Design the cover between a reducer's gear housing and its motor adapter. It carries two bearings and a seal on one axis. Measure from the housing joint, z toward the motor.

- Housing: 102 H5 bore 9 mm deep, 125 mm outside; twelve M5 threads on a 115 mm circle from 0 degrees; a 3 mm dowel at 105 degrees, standing out 5 mm.
- Carrier, turning: 88 mm across, ends at z = −4.
- Taper bearing outer ring: 80 × 16 mm, back at z = 15.75; support it only outside 70 mm.
- Ball bearing 35 × 62 × 9 from z = 21.5, held both ways.
- Seal 35 × 52 × 7 from z = 32.5.
- Adapter: face at z = 34.5, 70 H7 bore, four M6 screws on an 88 mm circle at 45 degrees, a 3.4 mm hole at 90 degrees for a 3 mm dowel pressed into this cover.

Loads: 4.6 kN radial and 6.7 kN rearward on the taper bearing (3.9 kN from the output shaft, and 2.8 kN that the front taper bearing adds under its radial load), 70 N m through the joints. Mass is tight. 1,500 yearly.

Mass points to aluminium. 6061-T6 bar is turned with the spigot and both bearing seats in one chucking, so they run true to each other, then drilled, tapped and anodised.

The taper bearing's seat is 79.98 mm, a light press, since aluminium grows more than the steel ring when warm. A 1 mm recess inside 70 mm clears its cage. The ball bearing sits between a shoulder and a circlip groove.

The spigot is 5.5 mm long with an O-ring groove, and opened to 92 mm inside to clear the carrier. The 14.5 mm flange spreads the load of twelve M5 screws. At 6 N m each they clamp with 12 × 6 / (0.2 × 0.005) = 72 kN, against 6.7 kN of thrust. A 102 mm neck leaves their heads free. Beyond it a 69.97 mm boss houses the seal and centres the adapter. The M6 threads are 13 mm deep, for a good hold in aluminium.

The part in CadQuery (millimetres):

```python
"""Rear cover."""

import math
import cadquery as cq

EDGE = 0.3  # broken edges
LEAD = 0.5  # lead-in of bores, spigots and journals
SEAL_LEAD, SEAL_FLARE = 1.2, 0.9  # 20 degree lead-in for rubber: its length, and the diameter that it adds
SPIGOT_PLAY = 0.03  # the boss in the adapter's H7 bore, a hair looser than g6
REGISTER_PLAY = 0.015  # IT6 spigot in the housing's ground H5 bore
DRILL_POINT = 118
TAP_DRILL = {5: 4.2, 6: 5, 8: 6.8, 12: 10.2}
CLEARANCE_HOLE = {5: 5.5, 6: 6.6, 8: 9}
TAPER_40_80 = dict(bore=40, outer=80, corner=1.5, roller=9.4, rollers=17, angle=13.856, lean=11.992, reach=144.387)
REAR_BEARING = dict(TAPER_40_80, width=19.75, inner_w=18, outer_w=16, apex=-131.026)  # 30208, C 61.6 kN
INPUT_BEARING = dict(bore=35, outer=62, width=9, ball=6, balls=14)  # 16007
INPUT_SEAL = dict(bore=35, outer=52, width=7)  # DIN 3760 AS
BORE_CLIP = dict(groove=65, slot=2.15, thick=2, lug=7.3, back=5.5, gap=8.1, hole=2.5)  # DIN 472 62 x 2
O_GROOVE_W, O_GROOVE_DEPTH = 2, 1.15  # from the bore that it seals: squeezes a 1.5 mm cord by 23%
DOWEL_D = 3
DOWEL_SLIP_D, DOWEL_HOLE_L = 3.4, 8  # the spigot centres, and the dowel only clocks
GEAR_BODY_D = 125
HOUSING_L = 72.5
SPIGOT_D = 102  # centres the rear cover
COVER_SCREW = 5
COVER_SCREWS = 12
COVER_PCD = 115
COVER_DOWEL_ANGLE = 105
OUTER_BACKING_D = 70  # inner edge of what backs the taper bearing's outer ring, clear of its cage
CAGE_TO = 68.5
REAR_BEARING_Z = CAGE_TO + REAR_BEARING["width"]
COVER_FLANGE_T, NECK_D, COVER_L = 14.5, 102, 34.5
SPIGOT_L, CAGE_ROOM_D, O_GROOVE_Z = 5.5, 92, -4
REAR_SEAT_D = REAR_BEARING["outer"] - 0.02  # N7, since the aluminium grows with heat
REAR_SEAT_FROM, REAR_SEAT_TO, REAR_RELIEF_L = -1, REAR_BEARING_Z - HOUSING_L, 1
INPUT_BEARING_Z = 21.5
INPUT_SEAT_TO = INPUT_BEARING_Z + INPUT_BEARING["width"]
CAGE_RELIEF_D, CAGE_RELIEF_L, INPUT_STOP_D = 56, 0.5, 47
INPUT_SEAL_Z = INPUT_SEAT_TO + 2  # floor of the seal's seat
BOSS_D, BOSS_END_Z = 70, COVER_L + 6  # holds the input seal and centres the adapter
ADAPTER_SCREW = 6
ADAPTER_PCD = 88
ADAPTER_THREAD_L, ADAPTER_DRILL_L, ADAPTER_DOWEL_ANGLE = 13, 16.5, 90
CORNER_ANGLE = 45


def polar(radius, angle):
    return radius * math.cos(math.radians(angle)), radius * math.sin(math.radians(angle))


def point_length(d, angle=DRILL_POINT):
    return d / 2 / math.tan(math.radians(angle / 2))


def broken_corner(corners, k):
    """The (radius, z) points that stand for corner k: itself, or the two ends of its chamfer."""
    d, z, *size = corners[k]
    if not size:
        return [(d / 2, z)]
    sides = [cq.Vector((other[0] - d) / 2, other[1] - z).normalized() * size[0] for other in (corners[k - 1], corners[(k + 1) % len(corners)])]
    return [(d / 2 + side.x, z + side.y) for side in sides]


def half_section(*corners):
    """Half the section of a turned piece, from corners (diameter, z) or (diameter, z, chamfer)."""
    points = [p for k in range(len(corners)) for p in broken_corner(corners, k)]
    return cq.Workplane("XZ").polyline(points).close()


def groove(d, floor_d, z_from, z_to):
    """Corners of a square groove in a face of diameter d."""
    return [(d, z_from), (floor_d, z_from), (floor_d, z_to), (d, z_to)]


def drill_section(d, depth):
    """A drilled hole with its point, from z = 0 down."""
    return [(d, -depth), (0, -depth - point_length(d))]


def tapped_hole(size, thread_l, drill_l):
    drill_d = TAP_DRILL[size]
    section = half_section((0, 0), (size, 0), (size, -thread_l), (drill_d, -thread_l), *drill_section(drill_d, drill_l))
    return section.revolve(360, (0, 0, 0), (0, 1, 0))


def blind_hole(d, depth):
    return half_section((0, 0), (d, 0), *drill_section(d, depth)).revolve(360, (0, 0, 0), (0, 1, 0))


spigot_d, seal_d, input_d = SPIGOT_D - REGISTER_PLAY, INPUT_SEAL["outer"], INPUT_BEARING["outer"]
clip_z, relief_z, rear_relief_z = INPUT_BEARING_Z - BORE_CLIP["slot"], INPUT_SEAT_TO + CAGE_RELIEF_L, REAR_SEAT_TO + REAR_RELIEF_L
section = half_section(
    (spigot_d, -SPIGOT_L, LEAD), *groove(spigot_d, SPIGOT_D - 2 * O_GROOVE_DEPTH, O_GROOVE_Z, O_GROOVE_Z + O_GROOVE_W),
    (spigot_d, 0), (GEAR_BODY_D, 0, EDGE), (GEAR_BODY_D, COVER_FLANGE_T, EDGE), (NECK_D, COVER_FLANGE_T), (NECK_D, COVER_L, EDGE),
    (BOSS_D - SPIGOT_PLAY, COVER_L), (BOSS_D - SPIGOT_PLAY, BOSS_END_Z, LEAD),
    (seal_d + SEAL_FLARE, BOSS_END_Z), (seal_d, BOSS_END_Z - SEAL_LEAD), (seal_d, INPUT_SEAL_Z), (INPUT_STOP_D, INPUT_SEAL_Z),
    (INPUT_STOP_D, relief_z), (CAGE_RELIEF_D, relief_z), (CAGE_RELIEF_D, INPUT_SEAT_TO), (input_d, INPUT_SEAT_TO),
    *groove(input_d, BORE_CLIP["groove"], INPUT_BEARING_Z, clip_z), (input_d, rear_relief_z, LEAD), (OUTER_BACKING_D, rear_relief_z), (OUTER_BACKING_D, REAR_SEAT_TO),
    (REAR_SEAT_D, REAR_SEAT_TO), (REAR_SEAT_D, REAR_SEAT_FROM, LEAD), (CAGE_ROOM_D, REAR_SEAT_FROM), (CAGE_ROOM_D, -SPIGOT_L, EDGE))
thread = tapped_hole(ADAPTER_SCREW, ADAPTER_THREAD_L, ADAPTER_DRILL_L)
dowel_hole, slip_hole = blind_hole(DOWEL_D, DOWEL_HOLE_L), blind_hole(DOWEL_SLIP_D, DOWEL_HOLE_L)

screw_holes = (
    cq.Workplane("XY")
    .polarArray(COVER_PCD / 2, 0, 360, COVER_SCREWS)
    .circle(CLEARANCE_HOLE[COVER_SCREW] / 2)
    .extrude(COVER_FLANGE_T)
)
threads = (
    cq.Workplane("XY", origin=(0, 0, COVER_L))
    .polarArray(ADAPTER_PCD / 2, CORNER_ANGLE, 360, 4)
    .eachpoint(lambda loc: thread.val().moved(loc))
)
cover = (
    section.revolve(360, (0, 0, 0), (0, 1, 0))
    .cut(screw_holes)
    .cut(threads)
    .cut(dowel_hole.translate((*polar(ADAPTER_PCD / 2, ADAPTER_DOWEL_ANGLE), COVER_L)))
    .cut(slip_hole.rotate((0, 0, 0), (1, 0, 0), 180).translate((*polar(COVER_PCD / 2, COVER_DOWEL_ANGLE), 0)))
)

result = cover
```
